- The hub passes 0.5 N m from a robot joint's brake disc to the motor shaft, while the disc stays free to slide.
- Datum: its front face, on a shaft shoulder of 33 mm diameter; rearward plus.
- Shaft: 30 mm, with a key 3 mm wide and 6 mm long, centred at +4.2 mm and standing out 1.2 mm.
- Disc: friction composite, +4.9 to +8.9 mm. Its opening is a 36.2 mm square with corners rounded to 40.4 mm diameter, edges broken by 0.5 mm.
- Brake back plate, fixed: bore 42 mm, +3.4 to +4.9 mm.
- Armature, fixed against turning: bore 35 mm, from +8.9 mm rearward.
- A spacer of 33.5 mm diameter, cut to length, follows on the shaft and clamps the hub.
- The brake is lowered over the hub unseen.
- Dry; 1,500 a year.

The disc slides and knocks on the hub at every stop, so the hub is steel C45, blackened. It is turned, its flats are milled, and the keyway is broached.

Its square is 36 mm across flats, which leaves the disc 0.2 mm of play. The corners are turned to 40 mm and pass the back plate with 1 mm a side. The keyway, 1.4 mm deep, points at a corner, where 3.6 mm of steel remains; over a flat there would be 1.6 mm.

These corners wouldn't pass the armature's 35 mm bore. The hub therefore ends at 8.4 mm, 0.5 mm short of it, and the narrower spacer goes on from there.

A 1 mm lead-in round the rear end helps the disc find the square. About 2 mm of full contact is left. Each of the four flats then takes 0.5 / (4 x 0.0087) = 14 N near its end.

The model, in CadQuery:

```python
"""Brake hub."""

import cadquery as cq

FLANGE_H = 7
SPLINE_H = 4
NECK_H = 7
RING_H = 7.5  # each half of the output bearing's outer ring
BRIM_H = 3
MOTOR_H = 21.5
SPLINE_Z = FLANGE_H
NECK_Z = SPLINE_Z + SPLINE_H
RING_Z = NECK_Z + NECK_H
SPLIT_Z = RING_Z + RING_H
BRIM_Z = SPLIT_Z + RING_H
MOTOR_Z = BRIM_Z + BRIM_H
BRAKE_Z = MOTOR_Z + MOTOR_H
EDGE = 0.3  # broken edges and lead-ins
CLAMP_GAP = 0.4  # left beside the rotor and at the shaft's front end, so that the screws clamp the bearings
STACK_H = 10
ROTOR_OVERHANG = 2
STATOR_AT = 6.5  # above the motor housing's face
STATOR_Z = MOTOR_Z + STATOR_AT
ROTOR_Z, ROTOR_H = STATOR_Z - ROTOR_OVERHANG, STACK_H + 2 * ROTOR_OVERHANG
REAR_BEARING = (30, 42, 7, 3, 22)
BRAKE_SEAT = 16.5
YOKE_H = 8
BRAKE_GAP = 0.2
ARMATURE_T = 2
BRAKE_HUB_D = 40
BRAKE_HUB_FLATS = 36
BRAKE_HUB_LEAD = 1
BRAKE_HUB_ROOM = 0.5
KEY_W = 3
KEY_IN_HUB = 1.4
YOKE_Z = BRAKE_Z + BRAKE_SEAT - YOKE_H
ARMATURE_Z = YOKE_Z - BRAKE_GAP - ARMATURE_T
BRAKE_HUB_Z = ROTOR_Z + ROTOR_H + CLAMP_GAP
SPACER_Z = ARMATURE_Z - BRAKE_HUB_ROOM
BRAKE_HUB_H = SPACER_Z - BRAKE_HUB_Z

flats = (
    cq.Workplane("XY")
    .rect(BRAKE_HUB_FLATS, BRAKE_HUB_FLATS)
    .extrude(BRAKE_HUB_H)
    .faces(">Z")
    .edges()
    .chamfer(BRAKE_HUB_LEAD)
    .rotate((0, 0, 0), (0, 0, 1), 45)
)
key = cq.Workplane("XY").box(
    REAR_BEARING[0] / 2 + KEY_IN_HUB, KEY_W, BRAKE_HUB_H, centered=(False, True, False)
)
hub = (
    cq.Workplane("XY")
    .circle(BRAKE_HUB_D / 2)
    .extrude(BRAKE_HUB_H)
    .faces(">Z")
    .edges()
    .chamfer(BRAKE_HUB_LEAD)
    .faces("<Z")
    .edges()
    .chamfer(EDGE)
    .faces(">Z")
    .workplane()
    .hole(REAR_BEARING[0])
    .edges("%CIRCLE")
    .edges(cq.selectors.RadiusNthSelector(0))
    .chamfer(EDGE)
    .intersect(flats)
    .cut(key)
)

result = hub
```
